An idler wheel is carried on one side only, on an M4 bolt that stands out from a side plate. The part to be designed sits on the bolt between plate and wheel, sets their distance and steadies the bolt.

Distances are from the plate's outer face, along the bolt.
- The plate is aluminium. The bolt passes through a 5 mm wide slot in it, along which the wheel is adjusted.
- The inner ring of the wheel's bearing, 5.8 mm across with a 4 mm bore, has its face at 17.7 mm. It stands still; the outer ring, from 8.4 mm across, turns.
- Screw heads on the turning wheel reach back to 16.1 mm and in to a radius of 6.7.
- The bolt clamps with up to 1,000 N.
- The track pulls sideways along the slot with up to 37 N, at 28.5 mm.
- 2,000 a year.

The two ends want different diameters. At the bearing the part may touch only the inner ring, so the nose is 6 mm across with a 0.1 mm edge break. At the plate a 6 mm tube would nearly fall into the 5 mm slot: only about 1.6 mm² would bear, and 1,000 N would crush the aluminium. A 10 mm foot has about 25 mm² on the slot's two lips, or 40 MPa.

The wide foot also steadies the bolt. The track's pull tips the collar with 37 x 28.5 = 1,050 N mm. The foot reaches about 4 mm along the lips, so 260 N of clamping keeps it from tipping.

The foot is 12 mm long and its 5 mm radius clears the screw heads. The nose takes the length to 17.7 mm. At the step, the sideways load bends the nose with about 38 MPa.

I turn it from brass bar and drill it 4.2 mm, with 0.3 mm chamfers in the bore.

CAD program (OpenSCAD, mm):

```openscad
// Axle collar. Holds the idler off the side plate; its nose bears on the inner ring alone.

$fn = 96;

TRACK_Y = 68;
DISC_T = 2;
IDLER_GAP = 16;
BEARING_FLANGE_T = 0.8;
SLEEVE_D = 6;
SLEEVE_BORE = 4.2;
SLEEVE_EDGE = 0.1;
COLLAR_D = 10;
COLLAR_L = 12;
LEAD_IN = 0.3;
SIDE_T = 2;
SIDE_GAP = 75;
SIDE_Y = SIDE_GAP / 2;
IDLER_FACE = IDLER_GAP / 2 + DISC_T;  // from the middle of the track to the outside of a disc
BEARING_FACE = IDLER_FACE + BEARING_FLANGE_T;  // and to the outside of a bearing that is pushed home
STANDOFF_L = TRACK_Y - BEARING_FACE - SIDE_Y - SIDE_T;

module collar() {
    rotate_extrude()
        polygon([
            // collar
            [SLEEVE_BORE / 2 + LEAD_IN, 0],
            [COLLAR_D / 2 - LEAD_IN, 0],
            [COLLAR_D / 2, LEAD_IN],
            [COLLAR_D / 2, COLLAR_L - LEAD_IN],
            [COLLAR_D / 2 - LEAD_IN, COLLAR_L],
            // sleeve
            [SLEEVE_D / 2, COLLAR_L],
            [SLEEVE_D / 2, STANDOFF_L - SLEEVE_EDGE],
            [SLEEVE_D / 2 - SLEEVE_EDGE, STANDOFF_L],
            // bore
            [SLEEVE_BORE / 2 + LEAD_IN, STANDOFF_L],
            [SLEEVE_BORE / 2, STANDOFF_L - LEAD_IN],
            [SLEEVE_BORE / 2, LEAD_IN],
        ]);
}

collar();
```
